Behind the HEPA filter of an air shower lies a pressurised space of unfiltered air. This part closes one end of it; a leak here would bypass the filter.

Sizes are x from the passage face into the wall, and h above the deck.

- A stepped sheet, the filter's seat, butts against the part. It rises from the deck at x 85, steps back at h 249 to x 210, and rises to the lid at h 1041.
- The outer wall stands at x 249. The deck's own rear flange, 19 high, runs along it.
- The part must join seat, deck, outer wall and lid without a gap.
- Keep x below 195 free above h 265, for a hand beside the filter.
- Pressure is 750 Pa at worst.
- Two per booth, 600 a year.

Tightness matters more than strength here: 750 Pa on the 0.07 m² or so behind the seat is only 53 N. I use 1.2 mm stainless 304, laser-cut and folded, which can be seam-welded to the seat.

The plate follows the seat's step in an L. It is wide at the foot and only 47 mm wide beside the filter, so the hand space stays open. Its free edges stand 8 mm past the seat's riser and step, which gives the weld a land on both sides. At the foot it runs 20 mm forward of the lower riser.

Flanges 20 mm wide fold away from the seat and lap deck, outer wall and lid. A lap can be bedded in sealant and spot-welded, where a bare edge could only be filled.

At the lower rear corner the deck's flange is in the way. The plate is notched there, and a small flat tongue reaches to that flange to close most of the corner. The bend reliefs still leave a hole of about 2 × 4 mm below the tongue and one of 3 × 1.2 mm above it, and there is a smaller one at the upper rear corner. All three must be filled with sealant, or unfiltered air gets past the filter.

The part in CadQuery (millimetres):

```python
"""Far plenum end, the mirror image of the near one that is built first. x is the brief's; h runs along -y from the deck, y = 0."""

import cadquery as cq

WIDTH = 1300
PASSAGE = 800
SKIN = 1
PLATE = 1.2
SEAM = 0.2  # gap at a welded edge
CORNER_R = 3  # of cut plates and windows
CABINET_W = (WIDTH - PASSAGE) / 2
BACK = CABINET_W - SKIN  # inside of the outer wall
TAB = 20  # welding flanges
DECK_Z = 570
LID_Z = 1612
HEPA = 600
HEPA_Z = 1120
SEAT_X = 210
RISER_X = 85
SEAT_LAND = 8
BOTH = (-1, 1)


def block(x0, x1, y0, y1, z0, z1):
    """A pad or notch, from its limits."""
    return (
        cq.Workplane("XY", origin=(x0, y0, z0))
        .box(x1 - x0, y1 - y0, z1 - z0, centered=False)
    )


def trough(span, run, depth, r):
    """A solid bar along y on z = 0, with its two lower edges rounded."""
    return (
        cq.Workplane("XY")
        .box(span, run, depth, centered=(True, True, False))
        .edges("|Y and <Z")
        .fillet(r)
    )


def channel(span, run, depth, t, r):
    """A sheet on z = 0 with two flanges folded up along y; r is the inside radius."""
    bend_run = run - 2 * (t + r)
    inside = trough(span - 2 * t, bend_run, depth, r).translate((0, 0, t))
    flanges = (
        cq.Workplane("XY", origin=(0, 0, t + r))
        .pushPoints([(s * (span - t) / 2, 0) for s in BOTH])
        .rect(t, run - 2 * (t + SEAM))  # the flanges meet at their inner edges
        .extrude(depth - t - r)
    )
    return trough(span, bend_run, depth, t + r).cut(inside).union(flanges)


def pan(length, width, depth, t, r):
    """A sheet on z = 0 with four flanges folded up and welded at the corners."""
    ends = channel(width, length, depth, t, r).rotate((0, 0, 0), (0, 0, 1), 90)
    return channel(length, width, depth, t, r).union(ends)


def make_near_plenum_end():
    """Shuts the rear plenum on the side of the blower's outlet. The seat is seam-welded to its face, z = 0, and its flanges lap the deck, y = 0, the outer wall and the lid."""
    high, step = (z - DECK_Z - PLATE for z in (LID_Z, HEPA_Z - HEPA / 2))
    window = (
        cq.Workplane("XY")
        .center((SEAT_X - SEAT_LAND) / 2, step + SEAT_LAND + high / 2)
        .rect(SEAT_X - SEAT_LAND, high)
        .extrude(TAB)
        .edges("|Z")
        .fillet(CORNER_R)
    )
    return (
        pan(BACK, high, TAB, PLATE, PLATE)
        .translate((BACK / 2, high / 2, 0))
        .cut(block(0, RISER_X - TAB, 0, high, 0, TAB))
        .cut(window)  # room for a hand beside the filter
        .cut(block(BACK - 2.5 * PLATE, BACK, 0, TAB, 0, TAB))  # the deck's own flange, with the bend reliefs
        .union(block(BACK - 3 * PLATE, BACK - PLATE - SEAM, 3 * PLATE, TAB - PLATE, 0, PLATE))  # a tongue is welded to that flange
    )


piece = make_near_plenum_end()

result = piece.mirror("XZ")
```
